Design the rotor of a camshaft-driven vacuum pump, 300,000 a year. Datum: the chamber's floor on the bearing's axis.

- The aluminium bearing is 35 H6 and runs from the floor to 30 mm below it.
- The chamber above is 22.00 mm deep on the bench, about 21.90 running at 20 °C and 21.92 at 150 °C. Its wall comes within 36.5 mm of the axis.
- One vane, 8.8 mm thick and 21.7 mm high, passes through the axis, slides 17.5 mm each way and must glide on the chamber's floor.
- Oil at up to 5 bar reaches the bearing 7.5 mm below the floor through a 2.5 mm drilling. A groove opposite leads up to the chamber. The rotor must meter this oil, and must not let a stopped pump suck itself full.
- Below the bearing, a coupling 7 mm thick drives the rotor through a slot 12.3 mm wide and 21.2 mm long, with 10.6 mm end radii. It needs to slide and float. A headed pin with a 6 mm knurled shank, 17 mm long, retains it.

Torque reaches 10 N m, speed 2,500 rpm.

Sintered steel suits this: the press forms the drum's hollow and slot, and only running faces need grinding. The drum is 72.8 mm across, 0.1 mm off the wall, and 21.82 mm high, which leaves about 0.07 mm hot. A hollow 55 mm wide and 17 mm deep saves some 0.2 kg and leaves 8.9 mm walls to guide the vane. The 9 mm slot runs 0.3 mm below the drum's underside, so the vane rides on the chamber's floor and not on the rotor.

The journal is 34.96 h5, for 0.04 to 0.07 mm of play, and stands just proud of the bearing so that the coupling clears the housing. A 4.5 mm cross hole meets the oil drilling for 23° in each half turn. A 2.5 mm vent from it opens beside the tang, to oil it and admit air. The vent lies wholly under the coupling, 1.1 mm outside its slot, and the coupling has 0.5 mm of float: sucked against a plain journal end, it would shut the vent, and a stopped pump could fill with oil. So a groove 3 mm wide and 1 mm deep runs across the journal's end, from the tang's flat through the vent to the journal's rim, where the 33 mm coupling always leaves at least 0.8 mm of its length open. The press forms it, and the 2.5 mm drill clears its sides.

The tang is 12 mm across flats, 20 mm long and 7.5 mm high, induction-hardened. The pin passes it in a 6.4 mm hole and grips only in the softer journal, so the press fit does not strain hard metal.

The model, in FreeCAD:

```python
"""Rotor. z = 0 is the drum's underside, 0.09 mm above the chamber's floor when the end play is shared equally.
FACE, OIL_Z and ROTOR_Z are heights from the chamber's open end."""

from math import radians, tan
import FreeCAD as App
import Part
from FreeCAD import Vector


def slope(length, angle):
    return length * tan(radians(angle))


CHORD = 108
OFFSET = 17.5
DEPTH = 22
FACE = -42  # engine face
BEARING_D = 35
OIL_INLET_R = 30
CROSS_D = 4.5
VENT_R = 8.5
VENT_D = 2.5
VENT_GROOVE_W, VENT_GROOVE_DEPTH = 3, 1
OIL_Z = FACE + OIL_INLET_R - BEARING_D / 2
END_PLAY = 0.18
DRUM_D, DRUM_H, JOURNAL_D = CHORD - 2 * OFFSET - 0.2, DEPTH - END_PLAY, BEARING_D - 0.04
HOLLOW_D, HOLLOW_DEPTH, JOURNAL_L, SLOT_W, SLOT_FLOOR = 55, 17, 30.5, 9, -0.3
ROTOR_Z = END_PLAY / 2 - DEPTH
TANG_D, TANG_W, TANG_L = 20, 12, 7.5
COUPLING_D = 33
PIN_D = 6
PIN_L = 17
PIN_CLEAR_D, PIN_CLEAR_DEPTH, PIN_HOLE_DEPTH = 6.4, TANG_L + 1.5, PIN_L + 1  # the pin passes free through the tang and grips in the journal


def drilled(d, z0, z1):
    """A drilled hole with its 140 degree point."""
    point = slope(d / 2, 20)
    return Part.makeCylinder(d / 2, z1 - z0, Vector(0, 0, z0)).fuse(
        Part.makeCone(d / 2, 0, point, Vector(0, 0, z1))
    )


end = -JOURNAL_L - TANG_L
tang = Part.makeCylinder(TANG_D / 2, TANG_L, Vector(0, 0, end)).common(
    Part.makeBox(COUPLING_D, TANG_W, TANG_L, Vector(-COUPLING_D / 2, -TANG_W / 2, end))
)
corners = [
    e for e in tang.Edges
    if e.BoundBox.ZLength > TANG_L / 2 and abs(e.CenterOfMass.y) > TANG_W / 4
]
tang = tang.makeFillet(1, corners)

# Slotted drum above z = 0, journal and tang below
drum = Part.makeCylinder(DRUM_D / 2, DRUM_H)
journal = Part.makeCylinder(JOURNAL_D / 2, JOURNAL_L, Vector(0, 0, -JOURNAL_L))
hollow = Part.makeCylinder(HOLLOW_D / 2, HOLLOW_DEPTH, Vector(0, 0, DRUM_H - HOLLOW_DEPTH))
slot = Part.makeBox(CHORD, SLOT_W, DRUM_H - SLOT_FLOOR, Vector(-CHORD / 2, -SLOT_W / 2, SLOT_FLOOR))
rotor = drum.fuse(journal).cut(hollow).cut(slot).fuse(tang)
rotor = rotor.cut(drilled(PIN_D, end, end + PIN_HOLE_DEPTH))
rotor = rotor.cut(drilled(PIN_CLEAR_D, end, end + PIN_CLEAR_DEPTH))

# The cross hole meters the oil: it joins the gallery to the groove opposite for 23 degrees in each half turn.
# The vent oils the tang, and lets a stopped pump draw air in place of oil.
# Its groove runs out to the journal's rim, past the coupling, which can lie flat over the vent
cross_hole = Part.makeCylinder(
    CROSS_D / 2, 2 * JOURNAL_D, Vector(0, -JOURNAL_D, OIL_Z - ROTOR_Z), Vector(0, 1, 0)
)
vent = drilled(VENT_D, -JOURNAL_L, OIL_Z - ROTOR_Z).translated(Vector(0, VENT_R, 0))

vent_groove = Part.makeBox(
    VENT_GROOVE_W, JOURNAL_D / 2, VENT_GROOVE_DEPTH, Vector(-VENT_GROOVE_W / 2, TANG_W / 2, -JOURNAL_L)
)

result = rotor.cut(cross_hole).cut(vent).cut(vent_groove).removeSplitter()
Part.show(result)
```
